Six O-rings seal the spool of an air valve, and a spacer in each of the five gaps must hold them still while air passes between the casting and the spool. The bore is 10.4 mm, the rings have 1.5 mm cord and stand 9 mm apart between centres, lands of 7.7 mm slide through them, and air arrives through casting windows 5.4 mm high, midway between rings. When a land leaves a ring, the air stream must not drag the ring inward; 8 bar may press a shut ring against the spacer, and the way through must not throttle more than a tube of 4 mm bore. With 40 in each terminal, 800,000 are needed a year, for -5 to 50 °C.

The spacer sets the rings' places and must still let air through. Its length is 9 - 1.5 = 7.5 mm between the faces that hold the rings. The outside is 10.3 mm, so it drops into the bore, and the 8 mm inside clears the lands by 0.15 mm all round.

A lip 0.15 mm high stands round the inner edge of each end. It reaches under the ring's curve and keeps an open ring from being drawn inward.

Four windows of 5.2 x 5.9 mm let air in. Each has 30.7 mm², against 12.6 mm² in the tube, so the cage's angle in the bore does not matter.

At 8 bar a shut ring presses with 0.785 x (10.4² - 7.7²) x 0.8 = 31 N. The four posts have about 7.6 mm² together, which gives 4 MPa.

At 800,000 a year it is injection-moulded, in PBT-GF30, which takes up little moisture and so keeps its length. Both ends are alike, so it can be fitted either way up.

The model, in OpenSCAD:

```openscad
// Seal cage.

$fn = 96;

CHAMBER_PITCH = 9;
BORE = 10.4;
SPOOL_RING = [7.5, 1.5];
CAGE_BORE = 8;
CAGE_RING = 0.8;
CAGE_LIP = [0.25, 0.15];  // the lips keep an open ring in its place
CAGE_WINDOW = 5.2;
CAGE_PLAY = 0.1;
CAGE_L = CHAMBER_PITCH - SPOOL_RING[1];
CAGE_CHAMFER = 0.3;

bore = CAGE_BORE / 2;
rim = (BORE - CAGE_PLAY) / 2;
end = CAGE_L / 2;
half = [
    [bore, end + CAGE_LIP[1]],
    [bore + CAGE_LIP[0], end],
    [rim - CAGE_CHAMFER, end],
    [rim, end - CAGE_CHAMFER]
];

module cage() {
    window_h = CAGE_L - 2 * CAGE_RING;
    difference() {
        rotate_extrude()
            polygon(concat(half, [for (i = [len(half) - 1 : -1 : 0]) [half[i][0], -half[i][1]]]));
        for (a = [0 : 90 : 270])
            rotate([0, 0, a])
                translate([0, -CAGE_WINDOW / 2, -window_h / 2])
                    cube([BORE, CAGE_WINDOW, window_h]);
    }
}

cage();
```
